Needed: the housing between a servo motor and a planetary gearbox on a picking robot's shoulder, 120 a year. It surrounds the coupling. All distances run back from the gearbox's rear face.

- Gearbox: spigot 46 mm, 3 mm long; four M5 threads 10 mm deep on a 56 mm circle, at 45 degrees.
- Coupling: 40 mm diameter, ending at 67 mm. Its clamp grips the motor shaft between 47 and 67 mm. The M5 clamp screw lies at 57 mm, 14 mm to the left of the axis as seen from the motor, and is tightened from above after the motor is on.
- Motor: 80 mm square flange, spigot 70 by 3 mm, four M6 clearance holes on a 90 mm circle at 45 degrees, shaft 19 by 35 mm.
- The motor weighs 4.3 kg, is 214 mm long, lies flat and gives up to 6.8 N m.
- Dust must stay out of the coupling.

Two shafts have to line up across a coupling that must stay reachable. I mill the adapter from 80 mm square 6061 bar, the motor's own frame size, and bore both pilots in one set-up so that they share an axis.

At 74 mm long it leaves 4 mm between the coupling's end and the motor's spigot, while the 35 mm shaft still passes right through the clamp. The inside is 66 mm wide. That clears the coupling and also lets the M5 screws in from the motor side: their heads reach 32.25 mm from the axis, inside a 33 mm radius. They seat on a 12 mm floor.

The motor's M6 screws enter threads 15 mm deep in the corners, where the square has most metal. A hole threaded M10 x 1 over the clamp screw admits the key, and a plug of the same fine thread then closes it against dust.

The model, in build123d:

```python
"""Motor adapter.

The motor's face is z = 0, the gearbox's rear face is z = 74, and +y is up.
BELLOWS_Z and CLAMP_Z count from the gearbox's front face, GEAR_L beyond its rear face.
"""

import math
from build123d import *

LEAD_IN = 0.5
TAP_DRILL = {4: 3.3, 5: 4.2, 6: 5, 8: 6.8}
CLEAR = {4: 4.5, 5: 5.5, 6: 6.6, 8: 9, 10: 11}
DRILL_PAST = 4  # a blind tapped hole is drilled this much deeper than its thread
GEAR_L = 126
BELLOWS_Z = -173
CLAMP_L = 20
CLAMP_SCREW_X = 14
FRAME, FRAME_CORNER = 80, 5
MOTOR_PILOT = 70
MOTOR_CIRCLE = 90
ADAPTER_L = 74
ADAPTER_FLOOR, ADAPTER_ROOM, ADAPTER_PILOT_DEEP = 12, 66, 5
ADAPTER_BORE, ADAPTER_CIRCLE, ADAPTER_THREAD = 46, 56, 15
SCREW_PLUG_D = 10  # thread's major diameter
CLAMP_Z = BELLOWS_Z - CLAMP_L / 2
ACCESS_Z = CLAMP_Z + GEAR_L + ADAPTER_L
FLIP = Rot(180, 0, 0)


def polar(radius, angle):
    return Vector(radius * math.cos(math.radians(angle)), radius * math.sin(math.radians(angle)))


def circle_of(diameter, angles, centre=(0, 0)):
    """Points on a bolt circle."""
    return [(centre[0] + p.X, centre[1] + p.Y) for p in (polar(diameter / 2, a) for a in angles)]


CORNERS = (45, 135, 225, 315)


def rod(d, z0, z1, mode=Mode.ADD):
    with Locations((0, 0, (z0 + z1) / 2)):
        Cylinder(d / 2, abs(z1 - z0), mode=mode)


def bore(d, z0, z1):
    rod(d, z0, z1, Mode.SUBTRACT)


def tapped(d, depth, past=DRILL_PAST):
    """A blind tapped hole, down from each current location."""
    bore(d, 0, -depth)
    bore(TAP_DRILL[d], 0, -depth - past)


def on(points, z=0, turn=Rot()):
    return Locations(*[Pos(x, y, z) * turn for x, y in points])


def rims(piece, d, *heights):
    """The round edges of that diameter at those heights."""
    return [e for e in piece.edges().filter_by(GeomType.CIRCLE) if abs(2 * e.radius - d) < 1e-3 and any(abs(e.arc_center.Z - z) < 1e-3 for z in heights)]


def frame_outline():
    with BuildSketch(mode=Mode.PRIVATE) as outline:
        Rectangle(FRAME, FRAME)
        chamfer(outline.vertices(), FRAME_CORNER)
    return outline.sketch.face()


with BuildPart() as adapter:
    extrude(frame_outline(), ADAPTER_L)
    bore(MOTOR_PILOT, 0, ADAPTER_PILOT_DEEP)
    bore(ADAPTER_ROOM, 0, ADAPTER_L - ADAPTER_FLOOR)
    bore(ADAPTER_BORE, 0, ADAPTER_L)
    chamfer(rims(adapter, MOTOR_PILOT, 0) + rims(adapter, ADAPTER_BORE, ADAPTER_L), LEAD_IN)
    with on(circle_of(MOTOR_CIRCLE, CORNERS), 0, FLIP):
        tapped(6, ADAPTER_THREAD)
    with on(circle_of(ADAPTER_CIRCLE, CORNERS)):
        bore(CLEAR[5], ADAPTER_L - ADAPTER_FLOOR, ADAPTER_L)
    with Locations(Pos(CLAMP_SCREW_X, 0, ACCESS_Z) * Rot(-90, 0, 0)):
        bore(SCREW_PLUG_D, 0, FRAME / 2)

result = adapter.part
```
